On the right of a tracked pool robot, seen from its front, one frame locates the wheels and rollers. Positions are (ahead of the rear wheel axis, height above ground), with x from the robot's middle. The rear wheel turns at (0, 71) on a bush from x 165.3 to 193.2, whose bore narrows outward from 20.2 to 19.6 mm, and is kept on by a 4.8 mm end screw. Two 25 mm bushes, 12 mm long and narrowing outward to 24.8 mm, carry rollers at (339, 38) and (−28, 43). A 23 mm motor nose passes at (38, 89). Six 4.8 × 16 screws meet the chassis at x 151: (262, 38), (185, 30), (185, 76), (80, 45), (32, 34), (−11, 106). A cover's four 10 mm hooks enter 85 and 265 mm ahead, 36 and 20 mm either side of the wheels' centre line. At stall the track pulls 200 N at x 185 and the gear 220 N at x 174. In storage half the robot's 75 N rests on the frame's foot, at height 8. Pool water; 20,000 a year.

All the axes must keep their distances, so a single glass-filled polypropylene moulding holds them. It is a 3 mm plate, with a ledge along the top and a skid along the foot that turn it into a channel. The skid is also what the robot stands on in storage.

The wheel's stub axle is part of the plate, 20 mm across at its root and cored to 15 mm so that it cools evenly. If both stall forces line up, they bend its root with 200 × 20 + 220 × 9 = 6 Nm, about 11 MPa. Ribs 2.4 mm thick lead that moment to the nearest screws.

The roller bushes press into sleeves 12 mm deep, so they are held over their full length. Screw heads sink into pockets that reach the chassis, clear of the wheels. The motor's nose has a 23.2 mm hole.

The model, in FreeCAD:

```python
"""Side frame right. x runs from the robot's middle toward this frame, y to the rear from the rear wheel's axis, so that places ahead of it are negative, and z up from the ground."""

import math
import FreeCAD as App
import Part
from FreeCAD import Vector

SEAT = 100  # height of the tracks above the floor in storage
HEAVY = 3
FINE = 0.6
BLEND = 1.3
RIB_BLEND = 0.8
SIDES = (1, -1)
FAR = 600  # length of trimming cuts
BIG = (4.8, 16, 3.8, 5.3, 10)
WHEELBASE = 339
LARGE_R, SMALL_R = 66, 33  # pitch radii
BELT_OUT = 2
LUG_H = 3
REAR_AXLE, FRONT_AXLE = (0, LARGE_R + BELT_OUT + LUG_H), (-WHEELBASE, SMALL_R + BELT_OUT + LUG_H)
RISE = math.atan2(LARGE_R - SMALL_R, WHEELBASE)  # of the line of centres
PANEL_HOOKS = (85, 265)
HOOK_SPAN = (36, 20)
HOOK_W = 10
MODULE = 2
RING_TEETH = 56
PINION_TEETH = 14
BRUSH_TEETH = 17
DRIVE_ANGLE, BRUSH_ANGLE = 155, -45  # where pinion and brush gear lie in the large wheel
DRIVE_AXLE, BRUSH_AXLE = [(REAR_AXLE[0] + r * math.cos(math.radians(a)), REAR_AXLE[1] + r * math.sin(math.radians(a)))
                          for r, a in ((MODULE * (RING_TEETH - PINION_TEETH) / 2, DRIVE_ANGLE), (MODULE * (RING_TEETH - BRUSH_TEETH) / 2, BRUSH_ANGLE))]
FRAME_SCREWS, CORNER_SCREW = [(-262, 38), (-185, 30), (-185, 76), (-80, 45), (-32, 34)], (11, 106)  # the last two stand on either side of the stub axle
FRAME_JOINT, FRAME_X, FRAME_RIB, FRAME_INSET, LEDGE_X = 151, 162, 6, 3, 141
RIDGE_TOP = SEAT + BELT_OUT + LUG_H + FRAME_INSET
JOURNAL = 20
BUSH_D = 25
BUSH_L = 12
STUB_END = 193.5
NOSE_D = 23


def tan(degrees):
    return math.tan(math.radians(degrees))


def polar(r, degrees, at=(0, 0)):
    return at[0] + r * math.cos(math.radians(degrees)), at[1] + r * math.sin(math.radians(degrees))


def span(u0, u1, v0, v1):
    return [(u0, v0), (u1, v0), (u1, v1), (u0, v1)]


def outline(points, x, inset=0):
    """The corners of a counterclockwise outline at level x, drawn in by inset."""
    flat = [Vector(x, *p) for p in points]
    lefts = [Vector(1, 0, 0).cross(q - p).normalize() for p, q in zip(flat, flat[1:] + flat[:1])]
    return [p + (lefts[k - 1] + lefts[k]) * (inset / (1 + lefts[k - 1].dot(lefts[k]))) for k, p in enumerate(flat)]


def polygon(corners):
    return Part.Face(Part.makePolygon([*corners, corners[0]]))


def pad(points, a, b, draft=FINE):
    """A prism from level a down to b that narrows toward b by its draft."""
    start, end = outline(points, a), outline(points, b, abs(b - a) * tan(draft))
    faces = [polygon(start), polygon(end[::-1])]
    for k in range(len(start)):
        faces.append(polygon([start[k], start[k - 1], end[k - 1], end[k]]))
    return Part.makeSolid(Part.Shell(faces))


def boss(at, d, a, b, draft=FINE):
    """A round boss or core pin of diameter d at level a that narrows toward b."""
    return Part.makeCone(d / 2, d / 2 - abs(b - a) * tan(draft), abs(b - a), Vector(a, *at), Vector(b - a, 0, 0))


def rod(at, d, a, b):
    return Part.makeCylinder(d / 2, abs(b - a), Vector(a, *at), Vector(b - a, 0, 0))


def rib_boss(at, d, a, b, toward=REAR_AXLE):
    """A boss whose seam lies under the rib toward another place, so that its root stays whole between ribs."""
    turn = math.degrees(math.atan2(toward[1] - at[1], toward[0] - at[0]))
    return boss(at, d, a, b).rotated(Vector(a, *at), Vector(1, 0, 0), turn + 90)


def lies_at(edge, x):
    return all(abs(v.X - x) < 1e-4 for v in edge.Vertexes)


def rooted(radius, plate, *features):
    """Ribs and bosses on a plate, with their roots rounded."""
    s = plate.fuse(list(features)).removeSplitter()
    roots = [e for e in s.Edges if lies_at(e, FRAME_X) and max(abs(e.CenterOfMass.y), abs(e.CenterOfMass.z)) < FAR - 1]
    return s.makeFillet(radius, roots)


def frame_screws():
    return [*FRAME_SCREWS, CORNER_SCREW]


def teardrop(inset, x):
    """The tracks' pitch line drawn in by inset, at level x."""
    large, small, rise = LARGE_R - inset, SMALL_R - inset, math.degrees(RISE)
    a, ab, b = [Vector(x, *polar(large, angle, REAR_AXLE)) for angle in (-90, rise, 90 + 2 * rise)]
    c, cd, d = [Vector(x, *polar(small, angle, FRONT_AXLE)) for angle in (90 + 2 * rise, 180 + rise, 270)]
    return Part.Wire([Part.Arc(a, ab, b).toShape(), Part.LineSegment(b, c).toShape(),
                      Part.Arc(c, cd, d).toShape(), Part.LineSegment(d, a).toShape()])


def hook_places():
    return [(-along, side * off, side) for along, off in zip(PANEL_HOOKS, HOOK_SPAN) for side in SIDES]


def hook_slots():
    return [[polar(math.hypot(u, v), math.degrees(math.atan2(v, u) + RISE), REAR_AXLE) for u, v in span(x - HOOK_W / 2 - 0.3, x + HOOK_W / 2 + 0.3, y + side * 0.85, y - side * 2)] for x, y, side in hook_places()]


def web(a, b, thick, start, end):
    """A straight rib from one point to another, seen along x, that thins from level start to level end."""
    turn = math.degrees(math.atan2(b[1] - a[1], b[0] - a[0]))
    return pad([polar(thick / 2, turn + way, at) for at, way in ((a, -90), (b, -90), (b, 90), (a, 90))], start, end)


def make_side_frame_right():
    """Carries the wheels and brush ends of one side. A ledge along its top and a skid along its foot make a channel of it, and ribs tie the stub axle to the screws"""
    face, sleeve, rim_x, foot = FRAME_X + HEAVY, FRAME_X + HEAVY - BUSH_L, FRAME_X - 3.5, RIDGE_TOP - SEAT
    top = lambda y: REAR_AXLE[1] + (LARGE_R - 4) / math.cos(2 * RISE) + y * math.tan(2 * RISE)
    *_, middle, near = FRAME_SCREWS
    ribs = [*((REAR_AXLE, at) for at in (middle, near, CORNER_SCREW, BRUSH_AXLE, (-12, foot + 2))), (CORNER_SCREW, (-16, top(-16) - 1)), (CORNER_SCREW, BRUSH_AXLE), (near, middle), (near, (-32, foot + 1)),
            (middle, (-112, top(-112) - 1)), (middle, (-112, foot + 1))]

    p = Part.makeLoft([teardrop(FRAME_INSET, rim_x), teardrop(FRAME_INSET + 0.2, face)], True, True)
    p = p.cut(Part.makeLoft([teardrop(FRAME_INSET + 2.2, rim_x), teardrop(FRAME_INSET + 2.4, FRAME_X)], True, True))
    p = p.fuse(boss(REAR_AXLE, JOURNAL, face - 1, STUB_END)).removeSplitter()
    # at the stub's root this clears the chamfer of the wheel's bush
    p = p.makeFillet(1, [e for e in p.Edges if lies_at(e, FRAME_X) or (lies_at(e, face) and len(e.Vertexes) == 1)])

    plate = Part.makeBox(1, 2 * FAR, 2 * FAR, Vector(FRAME_X, -FAR, -FAR))
    within = Part.Face(teardrop(FRAME_INSET + 0.4, face)).extrude(Vector(-FAR, 0, 0))
    ledge = pad([(y, top(y) - depth) for y, depth in ((-294, 2), (-12, 2), (-12, -0.4), (-294, -0.4))], FRAME_X + 1, LEDGE_X)
    bosses = [*(rib_boss(at, BUSH_D + 5.6, FRAME_X + 1, sleeve) for at in (FRONT_AXLE, BRUSH_AXLE)),
              *(rib_boss(at, 16.4, FRAME_X + 1, FRAME_JOINT) for at in frame_screws()),
              rib_boss(REAR_AXLE, JOURNAL, face - 1, FRAME_X - FRAME_RIB, CORNER_SCREW)]
    webs = [web(a, b, 2.4, FRAME_X + 1, FRAME_X - FRAME_RIB) for a, b in ribs]
    skid = pad(span(-290, -25, foot, foot + 2.2), rim_x, LEDGE_X)
    p = p.fuse([rooted(BLEND, plate, ledge).common(within),
                rooted(RIB_BLEND, plate, *bosses, *webs).common(within),
                skid]).removeSplitter()

    slots = [polygon([Vector(FRAME_X - 1, *at) for at in slot]).extrude(Vector(HEAVY + 2, 0, 0)) for slot in hook_slots()]
    p = p.cut([*(boss(at, BUSH_D, sleeve, face + 1) for at in (FRONT_AXLE, BRUSH_AXLE)),
               *(boss(at, 11.4, face + 1, FRAME_JOINT + HEAVY) for at in frame_screws()),
               *(rod(at, BIG[3], FRAME_JOINT - 1, face) for at in frame_screws()),
               boss(REAR_AXLE, JOURNAL - 5, FRAME_X - FRAME_RIB, STUB_END - HEAVY).cut(boss(REAR_AXLE, 8.6, STUB_END, STUB_END - 15)),
               boss(REAR_AXLE, BIG[2] + 0.15, STUB_END, STUB_END - 16),
               *slots])
    p = p.cut(rod(DRIVE_AXLE, NOSE_D + 0.2, FRAME_X - 1, face + 1))
    return p.removeSplitter()


result = make_side_frame_right()
Part.show(result)
```
